A spinning lidar has to stand still and level above an indoor robot. You are designing the upright under it. Measure from the upright's foot, which stands on a 40 x 40 beam with 8 mm T-slots.

At the foot, three catalogue brackets, 40 x 40 with 36 wide legs, hold it left, right and behind. Each takes an M6 screw 20 above the foot. At the top, the lidar's plate has its underside at 155. Its leg comes down the upright's front face with M6 screws at 114 and 138, and the bend between plate and leg has a 5 mm inside radius. A fourth bracket sits behind, with its screw at 135.

The lidar weighs 1.5 kg and its centre is about 215 up. Allow 3 g sideways. The customer will want to move things on it later without drilling. One per robot, 100 a year.

Six M6 screws on four faces, and more to come without drilling, ask for a slot on every side. A 40 x 40 T-slot section in 6063-T6 gives that. It also matches the brackets and the beam it stands on, so the piece is only sawn and deburred.

Strength is no issue. Three g on 1.5 kg is about 45 N, and at 215 that makes 9.7 N m. With a section modulus near 5,000 mm³ the stress is 2 MPa. The stiffness is what the lidar profits from.

The length is 150, not the full 155. The plate's bend starts 5 below its underside, so a taller upright would push its front edge into the radius and hold the leg off the face. The plate is carried by its leg and the rear bracket, so it doesn't need to rest on the end. The saw cut at the foot must be square, because it sets how upright the lidar stands.

The part in build123d (millimetres):

```python
"""Mast."""

from functools import cache
from build123d import *

PROFILE, SLOT_W, SLOT_LIP, SLOT_DEPTH, SLOT_WIDE, SLOT_KNEE, SLOT_FLOOR = 40, 8.2, 3.5, 12.5, 20, 7.8, 10.6
PROFILE_CORE_D, CORNER_HOLE_D, CORNER_HOLE_AT = 6.8, 7, 14.7
MAST_LENGTH = 150


@cache
def profile_section():
    face = PROFILE / 2
    flank = [(face + 1, SLOT_W / 2), (face - SLOT_LIP, SLOT_W / 2), (face - SLOT_LIP, SLOT_WIDE / 2), (face - SLOT_KNEE, SLOT_WIDE / 2), (face - SLOT_DEPTH, SLOT_FLOOR / 2)]
    with BuildSketch() as section:
        RectangleRounded(PROFILE, PROFILE, 2)
        with PolarLocations(0, 4):
            Polygon(*flank, *[(x, -y) for x, y in flank[::-1]], align=None, mode=Mode.SUBTRACT)
        Circle(PROFILE_CORE_D / 2, mode=Mode.SUBTRACT)
        with GridLocations(2 * CORNER_HOLE_AT, 2 * CORNER_HOLE_AT, 2, 2):
            Circle(CORNER_HOLE_D / 2, mode=Mode.SUBTRACT)
    return section.sketch


length = MAST_LENGTH

with BuildPart() as part:
    extrude(profile_section(), length)

result = part.part
```
